Design the anticlockwise propeller (seen from above) for a 42 g indoor quadcopter with four rotors.

- Thrust: 0.10 N in hover at 21,000 rpm, 0.2 N at 30,000 rpm. The motor gives 0.9 mN·m at most.
- It sits directly on a plain 1 mm motor shaft. The shaft ends 4.55 mm above the motor's fixed cap, which the propeller must not touch.
- Users pull off a broken one and push on a new one by hand, and its height must come right by itself.
- When the craft is folded, two propellers lie parallel at the same height, 7.25 mm apart between centrelines, with their shafts 14.5 mm apart.
- It will strike walls and furniture at speed.
- The maker can't fill broad sections thinner than 0.75 mm.
- Two per craft, 400,000 a year.

Polypropylene is chosen because a blade that hits a wall should bend, not snap. It is injection moulded in one piece with two blades, which is what lets a pair lie side by side when folded.

The diameter is 48 mm. At 0.2 N the ideal power for that disc is about 1.4 W, and the motor's 0.9 mN·m at 30,000 rpm is 2.8 W, so a blade half as good as ideal is enough. The chord peaks at 6.3 mm, inside the 7.25 mm spacing. Blade angle falls from 36° at the hub to 12° at the tip, and the section is cambered by 6.5 %.

The blades are 0.75 mm thick in the middle, as the maker needs, and thin to 0.25 mm at the edges. Each weighs about 0.07 g and pulls with nearly 9 N at full speed, only about 4 MPa where it leaves the hub.

The 3.3 mm hub has a bore with four crush ribs, 0.9 mm across. Its floor lands on the shaft's end and leaves 0.5 mm over the cap.

CAD program (FreeCAD, mm):

```python
"""Propeller B."""

import math
import FreeCAD as App
import Part
from FreeCAD import Vector

THIN_WALL = 1.05
CAP_Z = 27.7
CRUSH_R = 0.3
PIN_SQUEEZE = 0.1
SHAFT_D = 1
SHAFT_L = 5.6
MOTOR_Z = CAP_Z - THIN_WALL
BLADE = [(0.6, 2.6, 36), (3, 3.7, 33), (6, 5, 28), (9, 5.9, 23), (12, 6.3, 19.5), (15, 6.1, 17), (18, 5.5, 15),
         (21, 4.3, 13), (23, 2.7, 12), (24, 0.9, 12)]
BLADE_Z = 32
BLADE_CAMBER, BLADE_STATIONS = 0.065, (-1, -0.8, -0.4, 0, 0.4, 0.8, 1)  # of the chord, so that the underside is hollow, and of the half chord
BLADE_EDGE, BLADE_T = 0.25, 0.75  # the least wall that fills
HUB_D, HUB_VENT, HUB_Z0, HUB_Z1 = 3.3, 0.7, 28.2, 34.2


def tan(degrees):
    return math.tan(math.radians(degrees))


def ribbed_bore(d, squeeze, ribs, z0, z1):
    """A bore that clears a shaft of diameter d, with ribs that the shaft crushes, and a lead-in at z0."""
    bore_r = (d + squeeze) / 2
    rib_at = (d - squeeze) / 2 + CRUSH_R
    half_rib = math.degrees(math.acos((bore_r ** 2 + rib_at ** 2 - CRUSH_R ** 2) / (2 * bore_r * rib_at)))

    def polar(radius, angle):
        return Vector(radius * math.cos(math.radians(angle)), radius * math.sin(math.radians(angle)), z0)

    step = 360 / ribs
    edges = []
    for i in range(ribs):
        angle = (i + 0.5) * step
        rib_end = polar(bore_r, angle + half_rib)
        edges.append(Part.Arc(polar(bore_r, angle - half_rib), polar(rib_at - CRUSH_R, angle), rib_end).toShape())
        edges.append(Part.Arc(rib_end, polar(bore_r, angle + step / 2), polar(bore_r, angle + step - half_rib)).toShape())
    bore = Part.Face(Part.Wire(edges)).extrude(Vector(0, 0, z1 - z0))
    lead_r = (d + 0.3) / 2
    lead_in = Part.makeCone(lead_r, lead_r - 0.5 * tan(30), 0.5, Vector(0, 0, z0))
    return bore.fuse(lead_in)


def make_propeller_b():
    """Turns anticlockwise, seen from above; the blades' middle is z = 0."""
    sections = []
    for radius, chord, angle in BLADE:
        line = []
        for k in BLADE_STATIONS:
            thickness = BLADE_EDGE + (BLADE_T - BLADE_EDGE) * min(1, chord / 2.5) * (1 - k ** 4)
            slant = math.hypot(1, tan(angle) - 4 * BLADE_CAMBER * k)
            line.append((k * chord / 2, k * chord / 2 * tan(angle) + BLADE_CAMBER * chord * (1 - k * k), slant * thickness / 2))
        back_points = [Vector(radius, y, z + half) for y, z, half in line]
        face_points = [Vector(radius, y, z - half) for y, z, half in line]
        back = Part.BSplineCurve()
        back.interpolate(back_points)
        face = Part.BSplineCurve()
        face.interpolate(face_points)
        sections.append(Part.Wire([
            back.toShape(),
            Part.LineSegment(back_points[-1], face_points[-1]).toShape(),
            face.toShape(),
            Part.LineSegment(face_points[0], back_points[0]).toShape(),
        ]))
    blade = Part.makeLoft(sections, True, False, False, 8)

    low, high = HUB_Z0 - BLADE_Z, HUB_Z1 - BLADE_Z
    profile = [(HUB_VENT / 2, low), (HUB_D / 2 - 0.15, low), (HUB_D / 2, -1.4),
               (HUB_D / 2, high - 0.3), (HUB_D / 2 - 0.3, high), (HUB_VENT / 2, high)]
    outline = Part.makePolygon([Vector(x, 0, z) for x, z in profile + profile[:1]])
    hub = Part.Face(outline).revolve(Vector(0, 0, 0), Vector(0, 0, 1), 360)
    hub = hub.cut(ribbed_bore(SHAFT_D, PIN_SQUEEZE, 4, low, MOTOR_Z + SHAFT_L - BLADE_Z))  # its floor sets the height on the shaft
    return hub.fuse([blade, blade.rotated(Vector(0, 0, 0), Vector(0, 0, 1), 180)]).removeSplitter()


result = make_propeller_b()
Part.show(result)
```
